Please design the stand that holds our 10 g flapping bird above its plinth for display. Take z = 0 on the plinth's top and x = 0 under the bird's front belly magnet, x forward.

The magnet is a 2 mm disc. Its lower face is at about z = 53.6 mm, in the floor of a recess 4.7 mm wide with flared sides. The bird sits 19.7° nose up and leans 1.5° to its left, and its weight falls just behind that magnet. The magnet alone must hold it, and the owner lifts it off by hand.

The plinth has two slots, each 1.2 mm long in x and 6 mm deep: one at x = -24.2, 4.7 mm wide, and one at x = 19.7, 7.2 mm wide. The feet are glued into them. It stands indoors and is always in view. We need 30,000 a year.

A magnet has to hold the bird, so the stand must be magnetic, and being in view indoors it should not rust. Ferritic stainless 430 does both. One strip, 1 mm thick, is stamped flat, bent and blackened, so legs and seat need no joint.

The seat is 4.5 mm wide, which leaves 0.1 mm each side in the recess, and it slopes at 19.7°. Its straight part is 7.4 mm long and starts 3.4 mm behind the magnet, so the bird's weight falls on it and not over its edge. From side to side the seat is drawn level, so it misses the lean of 1.5°: the magnet pulls the recess's flat floor down onto it, and the bird sits upright. The seat must be twisted by 1.5° as the strip is bent, which puts its left edge 4.5 × sin 1.5° = 0.12 mm below its right; the legs take up the twist, and the feet stay as they are.

The rear leg tucks forward under the seat, then sweeps back on a 26.5 mm radius. The front leg falls on a 76 mm radius. The feet end up 43.8 mm apart. The front leg widens from 4.5 mm at z = 48 to 7 mm at z = 20, to fill the wider slot. Both feet run straight down 6 mm into the plinth. The tight bends have a 1 mm inside radius, equal to the strip's thickness.

The part in FreeCAD (millimetres):

```python
"""Perch. One strip: rear leg, seat and front leg; x along the bird, z = 0 on the plinth."""

import math
import FreeCAD as App
import Part
from FreeCAD import Vector

HEADING, NOSE_UP, BANK = -33.5, 19.7, -1.5
BIRD_AT = (28.5, -2, 110.3)
CONTACT_X = -40.5
CONTACT_Z = -14.7
MAGNET_PITCH = 5
PLINTH = (150, 190, 30)
STRIP, PERCH_W, PERCH_FOOT_W, PERCH_BEND, PERCH_SEAT, PERCH_FLAT, PERCH_TAB = 1, 4.5, 7, 1.5, 7.4, 1.5, 6
PERCH_HEEL = 3.4  # the seat reaches this far behind the front magnet, well past the bird's plumb line
PERCH_TAPER = (20, 48)  # heights between which the front leg narrows
REAR_KNEE, REAR_R, REAR_SWEEP, FRONT_KNEE, FRONT_R = 106, 26.5, 92, 75.5, 76
BIRD = App.Placement(
    Vector(*BIRD_AT),
    App.Rotation(Vector(0, 0, 1), HEADING) * App.Rotation(Vector(0, 1, 0), -NOSE_UP) * App.Rotation(Vector(1, 0, 0), BANK),
)


def polar(radius, angle):
    return Vector(radius * math.cos(math.radians(angle)), 0, radius * math.sin(math.radians(angle)))


def walk(at, heading, steps, left=0):
    """Lines and arcs from (straight, turn, radius) steps, run this far left of them; also gives where they end, and the last heading."""
    edges = []
    for straight, turn, radius in steps:
        if straight:
            end = at + polar(straight, heading)
            edges.append(Part.makeLine(at, end))
            at = end
        if turn:
            side = math.copysign(90, turn)
            radius -= math.copysign(1, turn) * left
            centre = at + polar(radius, heading + side)
            middle = centre + polar(radius, heading + turn / 2 - side)
            end = centre + polar(radius, heading + turn - side)
            edges.append(Part.Arc(at, middle, end).toShape())
            at = end
            heading += turn
    return edges, at, heading


def perch_seat():
    """The point under the front magnet, at the height where the strip's edge meets the floor of the leaning bird's recess."""
    at = BIRD.multVec(Vector(CONTACT_X + MAGNET_PITCH / 2, 0, CONTACT_Z))
    return at - Vector(0, 0, PERCH_W / 2 * abs(math.sin(math.radians(BANK))) / math.cos(math.radians(NOSE_UP)))


def perch_legs():
    """Each leg from the seat downward, as its start, heading and (straight, turn, radius) steps, on the strip's centre line."""
    high, legs = perch_seat().z - PLINTH[2], []
    start = Vector(0, 0, high) + polar(STRIP / 2, NOSE_UP - 90) + polar(-PERCH_HEEL, NOSE_UP)
    rear = [(0, REAR_KNEE, PERCH_BEND), (PERCH_FLAT, -REAR_SWEEP, REAR_R)]
    front = [(PERCH_SEAT, -FRONT_KNEE, PERCH_BEND), (PERCH_FLAT, FRONT_KNEE - NOSE_UP - 90, FRONT_R)]
    at, heading = walk(start, 180 + NOSE_UP, rear)[1:]
    ankle = 270 - heading
    rear.append(((at.z - STRIP / 2 - PERCH_BEND * math.sin(math.radians(ankle))) / math.cos(math.radians(ankle)), ankle, PERCH_BEND))
    for heading, steps in ((180 + NOSE_UP, rear), (NOSE_UP, front)):
        legs.append((start, heading, [*steps, (walk(start, heading, steps)[1].z + PERCH_TAB, 0, 0)]))
    return legs


def bent_strip(start, heading, steps, width):
    """A leg of the strip, drawn from the side and extruded to its width about y = 0."""
    offsets = (-STRIP / 2, STRIP / 2)
    starts = [start + polar(left, heading + 90) for left in offsets]
    (right_edges, right_end, _), (left_edges, left_end, _) = (
        walk(at, heading, steps, left) for at, left in zip(starts, offsets)
    )
    edges = right_edges + left_edges + [Part.makeLine(*starts), Part.makeLine(right_end, left_end)]
    face = Part.Face(Part.Wire(Part.sortEdges(edges)[0]))
    return face.translated(Vector(0, -width / 2, 0)).extrude(Vector(0, width, 0))


rear_leg, front_leg = perch_legs()
rear = bent_strip(*rear_leg, PERCH_W)
front = bent_strip(*front_leg, PERCH_FOOT_W)

edge = [(PERCH_FOOT_W / 2, -10), (PERCH_FOOT_W / 2, PERCH_TAPER[0]), (PERCH_W / 2, PERCH_TAPER[1]), (PERCH_W / 2, 70)]
points = [Vector(-5, y, z) for y, z in edge] + [Vector(-5, -y, z) for y, z in reversed(edge)]
taper = Part.Face(Part.makePolygon(points + points[:1])).extrude(Vector(45, 0, 0))

result = rear.fuse(front.common(taper)).removeSplitter()
Part.show(result)
```
